- Two of these roll under each foot of a shuffling toy robot. At the rear axle a pawl must stop the wheel from rolling back; front and rear should be one piece.
- Datum: the axle's centre at mid-width.
- Axle: a fixed 3 mm steel pin.
- Foot: a step 5.1 mm across faces each end of the wheel, 13.3 mm out.
- Tyres: two, 15 mm outside, 6 mm wide, free bore 8.6 mm, near the ends.
- Pawl: 3.8 mm wide, at mid-width. Its nose rests 5.5 mm above and 0.65 mm behind the centre and pushes with up to 10 N.
- Only the tyres may touch the floor.
- Load: the toy's 7 N, at about 30 mm/s, among carpet fluff and dust.
- Needed: 240,000 a year.

Running on a plain steel pin and clicking over a pawl both call for acetal: it slides on steel and doesn't wear quickly. One moulding makes hub, tyre seats and ratchet together.

The wheel is 26 mm wide, with 0.3 mm of end play on each side. The bore is 3.2 mm in the middle and opens to 3.5 mm at the ends, because the mould parts across the ratchet and draws a pin each way.

The ratchet has 12 teeth, 13 mm across the tips, so it stays 1 mm off the floor. Each tooth is 1.1 mm deep and 4 mm wide, with a steep face against the pawl and a long ramp behind. At worst the foot rolls back one tooth, π × 15/12 = 3.9 mm.

The tyres are stretched onto 9 mm seats and stop against a raised middle. The gate is on the -Z end face, outside the 5.1 mm step, so its stub can't rub.

The wheel fits its pin either way round. Turned end for end, a rear wheel meets the pawl with its ramps, and the foot rolls back freely. So the +Z end is marked with a ring groove, 0.8 mm wide and 0.4 mm deep: on both feet that end faces the toy's left. The groove is 5.8 mm across inside, clear of the 5.1 mm step, and ends 0.2 mm short of the tyre. A mark can still be overlooked, so each closed foot is rolled back once on the bench and must lock within a tooth.

The part in build123d (millimetres):

```python
"""Wheel. X points to the toy's back, Y up and Z along the axle to the toy's left."""

import math
from build123d import *

def polar(radius, degrees, about=(0, 0)):
    return about[0] + radius * math.cos(math.radians(degrees)), about[1] + radius * math.sin(math.radians(degrees))


PIVOT_BORE = 3.2
TYRE_W = 6
WHEEL_W = 26
WHEEL_SEAT = 9
RATCHET_R, RATCHET_DEPTH, RATCHET_TEETH, RATCHET_W = 6.5, 1.1, 12, 4


def turned(profile, place=Plane.XY):
    """A body of revolution about the z axis of place. Profile points are (r, z); (r, z, radius) is reached by an arc."""
    with BuildPart() as body:
        with BuildSketch(Plane.XZ):
            with BuildLine():
                for a, b in zip(profile, profile[1:] + profile[:1]):
                    RadiusArc(a[:2], b[:2], b[2]) if len(b) > 2 else Line(a[:2], b[:2])
            make_face()
        revolve(axis=Axis.Z)
    return place.location * body.part.solid()


r, half = WHEEL_SEAT / 2, WHEEL_W / 2
mark = [(3.7, half), (3.6, half - 0.4), (3, half - 0.4), (2.9, half)]  # a groove in the +Z end only: that end faces the toy's left
with BuildPart() as wheel:
    add(turned([(PIVOT_BORE / 2 + 0.15, -half), (r - 0.4, -half), (r - 0.03, 0.6 - half), (r + 0.03, TYRE_W + 0.6 - half),
                (r + 0.6, TYRE_W + 0.6 - half), (r + 0.7, 0), (r + 0.6, half - TYRE_W - 0.6),
                (r + 0.03, half - TYRE_W - 0.6), (r - 0.03, half - 0.6), (r - 0.4, half), *mark, (PIVOT_BORE / 2 + 0.15, half), (PIVOT_BORE / 2, 0)]))
    with BuildSketch():
        step = 360 / RATCHET_TEETH
        Polygon(*[p for k in range(RATCHET_TEETH)
                  for p in (polar(RATCHET_R - RATCHET_DEPTH, k * step), polar(RATCHET_R, k * step), polar(RATCHET_R, k * step + 4))], align=None)
        Circle(r, mode=Mode.SUBTRACT)
    extrude(amount=RATCHET_W / 2, both=True)

result = wheel.part
```
